- Carries a laser seam tracker beside a robot's welding torch.
- Datum: centre of the tool flange; x along the tool, z up. Both neighbours end in the plane y = 33, and the bracket lies outside it.
- Torch mount: 14 mm thick, with M5 threads at x = 7, z = 0 and 29.
- Tracker: 0.65 kg, centred near x = 117, z = 72, with M5 threads at (95, 65) and (140, 58).
- The arm shakes it with up to 3 g.
- Its weight counts against the arm's payload. Spatter flies about it.
- 150 a year.

Since mount and tracker end in one plane, a flat plate joins them with no bend to go out of true. It is laser-cut from 4.76 mm 5052 aluminium, which is light, and powder-coated.

At 3 g the tracker pushes sideways with 19 N. The arm of the plate, 42 mm high, then bears the most where it leaves the mount, near x = 18: 19 x 99 / 159 = 12 MPa. The thickness is there for stiffness, as a tracker that trembles misreads the seam.

In the plane of the plate the same push turns the bracket about the mount with 2.4 N m, which the two mount screws, 29 mm apart, take as a pair of some 80 N. All four holes are 5.5 mm, for M5. The outline widens round both pairs of screws. Between them its lower edge runs at z = 22, and straight on to the front edge; its upper edge runs at z = 64, and straight back over the mount. A tail below the tracker, down to about z = -40, and a lobe above the mount, up to about z = 112, would lie off the way from screws to screws and hold nothing, yet add some 50 g to the bracket's 117, all of it taken from the payload.

The model, in CadQuery:

```python
"""Tracker bracket."""

import cadquery as cq

PLATE_5 = 4.76
CLEARANCE = {3: 3.4, 4: 4.5, 5: 5.5, 6: 6.6, 8: 9, 10: 11, 12: 13.5, 16: 17.5, 24: 26}

MOUNT_T = 14
MOUNT_Y = 33
BRACKET_SCREWS = [(MOUNT_T / 2, 0), (MOUNT_T / 2, 29)]
TRACKER_SCREWS = [(95, 65), (140, 58)]

# corners (x, z, radius)
line = [(0, -8, 3), (15, -8, 3), (18, 22, 6), (177, 22, 10), (168, 60, 10), (108, 96, 10), (62, 64, 6), (0, 64, 10)]

result = (
    cq.Workplane("XZ", origin=(0, MOUNT_Y, 0))
    .polyline([(x, z) for x, z, radius in line])
    .close()
    .pushPoints(BRACKET_SCREWS + TRACKER_SCREWS)
    .circle(CLEARANCE[5] / 2)
    .extrude(-PLATE_5)
)
for x, z, radius in line:
    corner = cq.selectors.NearestToPointSelector((x, MOUNT_Y + PLATE_5 / 2, z))
    result = result.edges(corner).fillet(radius)
```
